A quadcopter's four arms are gripped between two flat body plates. Each arm is held at two stations, with one of these pieces above the tube and one below.

- Arm tube: 35 mm outside diameter, its axis midway between the plates.
- Plates: inner faces 43 mm apart, with 4.5 mm holes for M4 through bolts 22.5 mm each side of the tube's axis.
- Stations: centred 98 and 148 mm from the craft's centre.
- At the inner station a 3 mm spring pin enters the tube from below, on its centreline, to stop it turning.
- Load: 137 N of rotor thrust, upward, 600 mm from the craft's centre.
- Outdoor use, with vibration from the rotors.
- 2,400 pieces a year.

The 50 mm between stations turns the thrust into a couple. The outer station takes 137 x 502 / 50 = 1,375 N and the inner one 137 x 452 / 50 = 1,238 N.

One shape serves above and below, so the 2,400 pieces are a single part. It is milled from 6061 lying flat: the outline and half bore are cut together, then it is faced to 10 mm. Over 35 x 10 mm the tube presses with only 3.9 MPa.

The block is 56 mm wide, which leaves 3.25 mm outside each bolt hole and 2.75 mm between hole and bore. Above the tube 4 mm remains.

Each piece stops 0.3 mm short of the tube's centre. The 0.6 mm gap lets the bolts squeeze the tube before the two pieces meet. Every piece has the 3 mm pin hole, though only the lower inner one uses it; that avoids a second version.

CAD program (CadQuery, mm):

```python
"""Root clamp."""

import cadquery as cq

SPLIT = 0.3  # each half of a clamp stops this short of the tube's centre
TUBE_D = 35
DOWEL_D = 3
FRAME_H = 43
CLAMP_T = 10
CLAMP_W = 56
CLAMP_BOLT_Y = 22.5

clamp = (
    cq.Workplane("XY", origin=(0, 0, SPLIT))
    .box(CLAMP_T, CLAMP_W, FRAME_H / 2 - SPLIT, centered=(True, True, False))
    .cut(cq.Workplane("YZ").circle(TUBE_D / 2).extrude(CLAMP_T, both=True))
    .copyWorkplane(cq.Workplane("XY", origin=(0, 0, FRAME_H / 2)))
    .pushPoints([(0, -CLAMP_BOLT_Y), (0, CLAMP_BOLT_Y)])
    .hole(4.5)
    .pushPoints([(0, 0)])
    .hole(DOWEL_D, 6)
)

result = clamp
```
